- Tube round the motor in a conveyor drum. It stands still and is the middle of the beam that carries the belt.
- Positions in mm from its gear end.
- Gear housing: shoulder at 0, spigot 120.92 across, 7 long. Rear shield: shoulder at 210, spigot 121.92, 7 long.
- A 4 mm pin stands out of each spigot, 2.5 from the shoulder, both at 315°. The pins set the two ends in line.
- Stator core: 122.1 across, at 51 to 175, held by the tube alone.
- Four 5 mm tie rods inside, on radius 57 at 0°, 90°, 180° and 270°, clamp the ends with 6.9 kN in all.
- The drum's shell turns outside, bore 130.
- Bending: up to 207 Nm, any direction.
- Oil between shell and tube must reach the coil ends on both sides of the core.
- Quantity: 3,000 a year.

Between a 122 mm core and a 130 mm shell there is room for a thin wall only. A tube of S235 with 126 mm outside diameter leaves 2 mm to the shell and 2 mm of steel round the core.

- **Strength:** 207 Nm across the oil holes gives about 207,000 / 21,300 = 10 MPa. The shrink fit asks more: at most 0.1 / 122 x 210,000 = 172 MPa, still under the steel's 235.
- **Core seat:** bored to 122 mm from the rear end, down to 51 mm. There the bore steps to 121 mm, which stops the core in its place and fits the housing's spigot.
- **Oil holes:** four of 10 mm near each end, at 45° to the tie rods and so clear of them.
- **Notches:** 4.1 mm wide and 5.5 mm deep, in line at both ends. They slide over the 4 mm pins with 0.1 mm of play.

Tube stock needs only turning, holes and notches. The casing is painted.

CAD program (CadQuery, mm):

```python
"""Stator casing."""

from math import cos, radians, sin
import cadquery as cq

EDGE = 0.3  # broken edges


def polar(radius, angle):
    return radius * cos(radians(angle)), radius * sin(radians(angle))


CASING_PIN_D, CASING_PIN_WIDTH = 4, 10
HOUSING_AT = 46
HOUSING_SHOULDER = 103
CASING_AT, SHIELD_AT, CASING_D, CASING_BORE = HOUSING_AT + HOUSING_SHOULDER, 359, 126, 121
CASING_L = SHIELD_AT - CASING_AT
PIN_TURN = 315
PIN_PLAY = 0.1
NOTCH_L = 5.5
PIN_TOP_R = CASING_D / 2 + EDGE
OIL_HOLES, OIL_HOLE_D, OIL_HOLE_IN = 4, 10, 20
STATOR_D = 122
STATOR_AT = 200
CASING_INSIDE = [(STATOR_D + 2 * EDGE, CASING_L), (STATOR_D, CASING_L - 1), (STATOR_D, STATOR_AT - CASING_AT),
                 (CASING_BORE, STATOR_AT - CASING_AT), (CASING_BORE, 1), (CASING_BORE + 2 * EDGE, 0)]


def section(points):
    """Half a section, from (diameter, z) corners, to be revolved about z."""
    return cq.Workplane("XZ").polyline([(d / 2, z) for d, z in points]).close()


def outward(radius, angle):
    """A workplane looking outward at the given radius and angle, with its x along the casing."""
    return cq.Workplane(cq.Plane(origin=(*polar(radius, angle), 0), xDir=(0, 0, 1), normal=(*polar(1, angle), 0)))


casing = section([(CASING_D, 0), (CASING_D, CASING_L), *CASING_INSIDE]).revolve(360, (0, 0, 0), (0, 1, 0))

for i in range(OIL_HOLES):
    oil_holes = (
        outward(CASING_D / 2, 180 / OIL_HOLES + i * 360 / OIL_HOLES)
        .pushPoints([(OIL_HOLE_IN, 0), (CASING_L - OIL_HOLE_IN, 0)])
        .circle(OIL_HOLE_D / 2)
        .extrude(OIL_HOLE_D / 2, both=True)
    )
    casing = casing.cut(oil_holes)

notches = (
    outward(PIN_TOP_R, PIN_TURN)
    .pushPoints([(0, 0), (CASING_L, 0)])
    .slot2D(2 * NOTCH_L, CASING_PIN_D + PIN_PLAY)
    .extrude(-CASING_PIN_WIDTH)
)
casing = casing.cut(notches)

result = casing
```
